A radial slot in the radiation shield lets a waveguide reach the accelerator. Under the waveguide a flat gap remains through which stray X-rays could escape. Fill as much of it as you can. One per machine, six a year.

Datum: beam axis, and the top face of the steel shield ring that forms the slot's floor. The slot is 148 wide and runs outward from the axis. The waveguide is 80 wide, centred in it, with its underside 16 above the floor; it is lowered in after your part and must not touch it. The floor starts at 85 from the axis, and the surrounding shield ends at 235. The floor has two M6 threads, 16 deep, on the slot's centreline at 112 and 212. The assembly turns upside down in use. There is no other load.

The gap needs dense material and nothing more, so this is a block of the same kind of steel as the shield: S235 flat bar, 80 wide, sawn 150 long.

It is 12 thick, which fills three quarters of the 16 mm gap and leaves 4 mm for the waveguide's position to vary. The width matches the waveguide above. From the axis it runs from 87 to 237, so it reaches the shield's edge.

Two countersunk M6 holes, 100 apart, hold it when the machine turns over; it weighs only 1.1 kg. The heads must be sunk, since a cap head would use up the 4 mm. M6 x 25 screws reach 13 mm into the threads.

The part in build123d (millimetres):

```python
"""Feed pad. The origin is the middle of its underside, on the slot's floor and 162 from the beam axis; +y points outward along the slot."""

from math import copysign
from build123d import *

X, Y, Z = Vector(1, 0, 0), Vector(0, 1, 0), Vector(0, 0, 1)
CUT = Mode.SUBTRACT
CLEAR = {3: 3.4, 4: 4.5, 5: 5.5, 6: 6.6, 8: 9, 10: 11, 12: 13.5, 16: 17.5, 20: 22, 24: 25}
SUNK_HEAD = 2.24
FEED_PAD = (80, 150, 12)
FEED_PAD_SCREWS = [(0, -50), (0, 50)]


def at(x=0, y=0, z=0, up=Z, along=None):
    """The place whose own z points up and whose own x points along."""
    return Location(Plane((x, y, z), x_dir=along or (Y if abs(up.X) > 0.99 else X - up * up.X), z_dir=up))


def spots(points, z=0, up=Z, on=Location()):
    """A place at each point (x, y) of the frame on, at height z."""
    return [on * at(x, y, z, up) for x, y in points]


def rounded(outline, inset=0):
    """A sketch through the corners (x, y) or (x, y, radius), moved inward by inset."""
    if sum(a[0] * b[1] - a[1] * b[0] for a, b in zip(outline, [*outline[1:], outline[0]])) < 0:
        outline = outline[::-1]
    points, radii = [], []
    for before, corner, after in zip([outline[-1], *outline], outline, [*outline[1:], outline[0]]):
        u, v = ((Vector(q[:2]) - Vector(p[:2])).normalized() for p, q in ((before, corner), (corner, after)))
        points.append(Vector(corner[:2]) + Vector(0, 0, 1).cross(u + v) * inset / (1 + u.dot(v)))
        radii.append(corner[2] - inset * copysign(1, u.cross(v).Z) if any(corner[2:]) else 0)
    with BuildSketch() as shape:
        Polygon(*points, align=None)
        for point, radius in zip(points, radii):
            if radius:
                fillet(shape.vertices().sort_by_distance(point)[0], radius)
    return shape.sketch


def span(x0, x1, y0, y1, radius=0):
    """A rectangle from x0 to x1 and from y0 to y1."""
    return rounded([(x0, y0, radius), (x1, y0, radius), (x1, y1, radius), (x0, y1, radius)])


def oblong(length, width, radius=0):
    return span(-length / 2, length / 2, -width / 2, width / 2, radius)


def lathe(*outline):
    """Half a section (radius, z), to revolve about z."""
    return Plane.XZ * rounded(outline)


def tools(section, places):
    """A turned shape at each of the places."""
    with BuildPart() as tool:
        revolve(section)
    return [place * tool.part for place in places]


def countersunk(d, depth, places):
    rim, hole = SUNK_HEAD * d / 2, CLEAR[d] / 2
    return tools(lathe((0, 0), (rim, 0), (hole, hole - rim), (hole, -depth), (0, -depth)), places)


width, length, thick = FEED_PAD
with BuildPart() as pad:
    extrude(oblong(width, length), thick)
    add(countersunk(6, thick, spots(FEED_PAD_SCREWS, thick)), mode=CUT)

result = pad.part
```
